At the right end of a bench slide stainer, an upright frame holds two gantry beams and ties the case together. Millimetres from centre (x), front face (y) and bench (z).

- Floor, top z 36, with M4 threads at x 498, y 50/300/545.
- Front panel, back y 12, with M4 threads at x 498, z 80/240.
- Front beam, underside z 287: M4 screws at x 494, y 26/41.
- Rear beam, underside z 264: M4 screws at x 499, y 514/540.
- Rear wall, front y 566: M4 screws at x 498, z 125/275/420.
- Side cover on x 513: M4 screws at y 80/180, z 227, and y 480, z 267. Stay below its top edge, which rises from y 12, z 308 to y 566, z 480.
- Hood's gas spring: M5 screw at y 520, z 345. It pushes down with 124 N, 15 mm inside x 513.
- Water inlet, 13.2 mm thread: y 350, z 70.5.
- 200 a year.

Five neighbours meet this frame at right angles to its side, which suits a flat web with folded edges. It is laser-cut from 2 mm DC01 steel, bent and powder coated.

All flanges turn inward, so the outer face stays flat for the side cover. Those for floor, front panel and rear wall are 24 mm wide. The front beam rests on a 28 mm tab at z 287. The rear beam's tab, 26 mm long, is cut out of the web itself and folded in, which saves a separate bracket.

The gas spring pushes beside the web and so tends to bend it. Its screw sits 44 mm in front of the rear flange, which stiffens the sheet there.

The top edge runs parallel to the cover's, about 19 mm lower. Ten holes take press-in M4 nuts for beams, rear wall and cover, because 2 mm of steel gives under three turns of thread. Floor and front panel have their own threads, so those holes are plain. The inlet's hole is 13.5 mm.

The part in CadQuery (millimetres):

```python
"""Right frame."""

import math
import cadquery as cq

X, Y, Z = cq.Vector(1, 0, 0), cq.Vector(0, 1, 0), cq.Vector(0, 0, 1)
HALF = 525
PANEL = 12
SILL_Z = 287
SILL_TOP = 308
WALL_Y, SLOPE_TOP = 566, 480
STEEL = 2  # sheet thickness; each bend has an inner radius of one thickness
BASE_Z, LIP = 36, 24  # top of the base, width of screwed flanges
FRAME_X = HALF - PANEL - STEEL  # inner face of the side frames
BASIN_Z = 84.5
MANIFOLD = 25
SEAL_T = 1.5
WATER_Z = BASIN_Z - SEAL_T - MANIFOLD / 2
INLET_Y = 350
ANGLE_T = 6
REAR_BEAM_TOP = 270
STRUT_FOOT = (520, 345)
FLANGE_Z, POST_Y = BASE_Z + STEEL, PANEL + STEEL
CLINCH = 5.4  # shank of an M4 clinch nut
CLEARANCE = {4: 4.5, 5: 5.5}


def flange(corner, along, back, out, long, t=STEEL):
    """A square bend and its leg. The outer corner runs from corner by along; the sheet lies toward back, the leg stands long toward out."""
    r, k = t, math.sqrt(0.5)
    c = r + t
    normal = back.cross(out)
    return (
        cq.Workplane(cq.Plane(origin=corner, xDir=back, normal=normal))
        .moveTo(0, long)
        .lineTo(0, c)
        .threePointArc((c - c * k, c - c * k), (c, 0))
        .lineTo(c, t)
        .threePointArc((c - r * k, c - r * k), (t, c))
        .lineTo(t, long)
        .close()
        .extrude(along.dot(normal))
    )


def holes(plane, origin, d, points):
    """Round cutters through one sheet, from origin along the plane's normal."""
    return cq.Workplane(plane, origin=origin).pushPoints(points).circle(d / 2).extrude(STEEL)


x, outer, rear = FRAME_X, FRAME_X + STEEL, WALL_Y - 2 * STEEL
tab, ledge = SILL_Z - 2 * STEEL, REAR_BEAM_TOP - ANGLE_T

frame = (
    cq.Workplane("YZ", origin=(x, 0, 0))
    .polyline([
        (POST_Y + STEEL, FLANGE_Z + STEEL),
        (rear, FLANGE_Z + STEEL),
        (rear, SLOPE_TOP - 20),
        (60, SILL_TOP - 4),
        (60, tab),
        (POST_Y + STEEL, tab),
    ])
    .close()
    .extrude(STEEL)
    .edges(cq.selectors.NearestToPointSelector((x + STEEL / 2, 60, SILL_TOP - 4)))
    .fillet(5)
)
frame = (
    frame
    .union(flange((outer, 40, BASE_Z), Y * 515, Z, -X, LIP))
    .union(flange((outer, PANEL, 50), Z * 215, Y, -X, LIP))
    .union(flange((outer, WALL_Y, 50), Z * 400, -Y, -X, LIP))
    .union(flange((outer, 18, SILL_Z), Y * 32, -Z, -X, LIP + 4))  # carries the front beam
)
notch = cq.Workplane("XY").box(STEEL, 50, LIP + 4 + 2 * STEEL, centered=False).translate((x, 502, ledge - 2 * STEEL))
frame = frame.cut(notch).union(flange((outer, 505, ledge), Y * 44, -Z, -X, LIP + 2))  # carries the rear beam

# water inlet
frame = frame.cut(holes("YZ", (x, 0, 0), 13.5, [(INLET_Y, WATER_Z)]))

# clearance holes: base, front corners, strut
frame = (
    frame
    .cut(holes("XY", (0, 0, BASE_Z), CLEARANCE[4], [(498, y) for y in (50, 300, 545)]))
    .cut(holes("XZ", (0, POST_Y, 0), CLEARANCE[4], [(498, z) for z in (80, 240)]))
    .cut(holes("YZ", (x, 0, 0), CLEARANCE[5], [STRUT_FOOT]))
)

# nut seats: front beam, rear beam, wall, covers
frame = (
    frame
    .cut(holes("XY", (0, 0, SILL_Z - STEEL), CLINCH, [(494, y) for y in (26, 41)]))
    .cut(holes("XY", (0, 0, ledge - STEEL), CLINCH, [(499, y) for y in (514, 540)]))
    .cut(holes("XZ", (0, WALL_Y, 0), CLINCH, [(498, z) for z in (125, 275, 420)]))
    .cut(holes("YZ", (x, 0, 0), CLINCH, [(80, 227), (180, 227), (480, 267)]))
)

result = frame
```
